Two upright rails, one on each side, hang a resistor cage of up to 13 kg on a wall.

Measure from the cage's centre plane, the wall and mid-height.
- M6 wall bolts: 185 mm out, heights ±190.
- Each rail carries 65 N. The cage's centre of mass, 90 mm from the wall, pulls each upper bolt by about 15 N.
- Top and bottom panels: side flanges 167 mm out, ending at heights ±240. 4 mm rivets 22 mm from the wall, heights ±229.
- Hood: its side slides on 168.5 mm out, so nothing may stand proud there. M5 screws 12 mm from the wall: at ±220 they pass through to threads in the panels; at 0 the rail must hold the thread.
- Right side only: lead-clip rivets 13 mm from the wall, heights 40, -40 and -160.
- Room outward: 215 mm from centre.
- 3,000 a year, preferably one part for both sides.

An angle does it: one leg against the wall, one along the cage. It is 1.5 mm galvanised steel, punched flat and folded once. The cage leg fills the 1.5 mm between panel flange and hood.

The rail is 476 mm long, just inside the panels' outer faces. The wall leg ends 195 mm out, 10 mm beyond the bolts, with its corners rounded to 5 mm. Its slots are 9 × 6.6 mm, the long way across, to forgive bolts set slightly wide or narrow. The cage leg is 30 mm deep, which leaves 8 mm beyond the panel rivets.

Every rivet seat is countersunk on the outside so that the hood slides over. Three 6.4 mm holes serve the hood screws; the middle one takes a clinch nut. Turned end for end, the same rail fits the other side, where its clip holes stay empty.

The part in OpenSCAD (millimetres):

```openscad
// Wall rail.

$fn = 96;

SHEET = 1.5;
WIDTH = 340;
HEIGHT = 480;
BORDER = 20;
REAR_SCREW_Y = -12;
INSIDE_X = WIDTH / 2 - SHEET;
PANEL_X = INSIDE_X - SHEET;
OVERALL_W = 390;
RAIL_H = 476;
RAIL_LEG = 30;
RAIL_CORNER = 5;
FIX_X = 370;
FIX_Z = 380;
FIX_SLOT = [9, 6.6];  // for M6 wall bolts
RIVET_HOLE = 4.1;
RIVET_HEAD = 7.5;
RIVET_CONE = 120;
RIVET_INSET = 11;
RAIL_RIVET_Y = -22;
CLIP_Y = -13;
CLIP_Z = [40, -40, -160];
CLINCH_HOLE = 6.4;
SCREW_Z = HEIGHT / 2 - BORDER;
REAR_SCREWS = [for (z = [-SCREW_Z, 0, SCREW_Z]) [REAR_SCREW_Y, z]];
RIVET_Z = HEIGHT / 2 - RIVET_INSET;
RAIL_RIVETS = [for (z = [-RIVET_Z, RIVET_Z]) [RAIL_RIVET_Y, z]];
RAIL_SINKS = concat(RAIL_RIVETS, [for (z = CLIP_Z) [CLIP_Y, z]]);
eps = 0.01;

function spaced(count, pitch) = [for (i = [0 : count - 1]) (i - (count - 1) / 2) * pitch];

function arc(centre, r, from, to, steps = 24) =
    [for (i = [0 : steps]) let (a = from + (to - from) * i / steps)
        centre + r * [cos(a), sin(a)]];

// Section of the folded sheet; the inside radius is one thickness.
module folded(t) {
    bend = [PANEL_X + 2 * t, -2 * t];
    polygon(concat(
        [[OVERALL_W / 2, -t], [OVERALL_W / 2, 0]],
        arc(bend, 2 * t, 90, 180),
        [[PANEL_X, -RAIL_LEG], [PANEL_X + t, -RAIL_LEG]],
        arc(bend, t, 180, 90)
    ));
}

// The countersunk hole for a rivet, under a face at z = 0.
module rivet_seat() {
    slope = tan(RIVET_CONE / 2);
    sink = (RIVET_HEAD - RIVET_HOLE) / 2 / slope;
    rotate_extrude()
        polygon([
            [0, -SHEET - eps],
            [RIVET_HOLE / 2, -SHEET - eps],
            [RIVET_HOLE / 2, -sink],
            [RIVET_HEAD / 2 + eps * slope, eps],
            [0, eps]
        ]);
}

module slot_overall(size) {
    hull()
        for (side = [-1, 1])
            translate([side * (size[0] - size[1]) / 2, 0])
                circle(d = size[1]);
}

// Cuts the flange's upper outer corner to a radius.
module corner_cutter() {
    translate([OVERALL_W / 2 - RAIL_CORNER, eps, RAIL_H / 2 - RAIL_CORNER])
        rotate([90, 0, 0])
            linear_extrude(SHEET + 2 * eps)
                difference() {
                    square(RAIL_CORNER + eps);
                    circle(RAIL_CORNER);
                }
}

module rail() {
    difference() {
        linear_extrude(RAIL_H, center = true)
            folded(SHEET);

        corner_cutter();
        mirror([0, 0, 1])
            corner_cutter();

        for (z = spaced(2, FIX_Z))
            translate([FIX_X / 2, eps, z])
                rotate([90, 0, 0])
                    linear_extrude(SHEET + 2 * eps)
                        slot_overall(FIX_SLOT);

        for (p = REAR_SCREWS)
            translate([PANEL_X - eps, p[0], p[1]])
                rotate([0, 90, 0])
                    cylinder(d = CLINCH_HOLE, h = SHEET + 2 * eps);

        for (p = RAIL_SINKS)
            translate([INSIDE_X, p[0], p[1]])
                rotate([0, 90, 0])
                    rivet_seat();
    }
}

rail();
```
